Ten of these line a steel cup of 150 mm bore and turn at 1,250 rpm round a slotted iron core, 134 mm across and 50 mm long, to give a fan motor 5.3 N·m at low cost. Each is bonded to the bore and stands on a ledge 0.5 mm wide. The core's coils have 92 turns and may carry 7.7 A before the drive cuts off, the cold limit is -20 °C, damp air reaches the parts, and the yearly need is 40,000.

The torque asks for 5.3 / (2π × 0.067² × 0.05) = 3.8 kPa of shear at the core's surface. Ferrite can give that, costs little and does not rust.

The piece is an arc of one section, 54 mm long, pressed, fired and ground on both radii. The outer radius is 74.9 mm, which leaves 0.1 mm for adhesive. The inner is 68 mm, for a 1 mm running gap. Rotation presses it into the cup, so the bond carries only about 7 N of drive force.

Ferrite is easiest to demagnetise in the cold. At cut-off a coil gives 92 × 7.7 A across 7.9 mm of magnet and gap, or 90 kA/m, on top of about 50 of the magnet's own. A usual grade withstands over 200, so 6.9 mm of thickness is enough.

Each arc spans 33 of its 36 degrees, which leaves room to place the next one. The magnet overhangs the core by 2 mm at each end.

CAD program (FreeCAD, mm):

```python
"""Magnet."""

from math import cos, radians, sin

import FreeCAD as App
import Part
from FreeCAD import Vector

CUP_BORE = 150
MAGNET_T = 7
MAGNET_ARC = 33
MAGNET_LENGTH = 54
GLUE = 0.1
MAGNET_R = CUP_BORE / 2 - GLUE, CUP_BORE / 2 - MAGNET_T


def polar(r, angle):
    return Vector(r * cos(radians(angle)), r * sin(radians(angle)), -MAGNET_LENGTH / 2)


stock = 0

outside, inside = MAGNET_R[0] + stock, MAGNET_R[1] - stock
half = MAGNET_ARC / 2
profile = Part.Wire([
    Part.Arc(polar(outside, -half), polar(outside, 0), polar(outside, half)).toShape(),
    Part.LineSegment(polar(outside, half), polar(inside, half)).toShape(),
    Part.Arc(polar(inside, half), polar(inside, 0), polar(inside, -half)).toShape(),
    Part.LineSegment(polar(inside, -half), polar(outside, -half)).toShape(),
])
magnet = Part.Face(profile).extrude(Vector(0, 0, MAGNET_LENGTH))

result = magnet
Part.show(result)
```
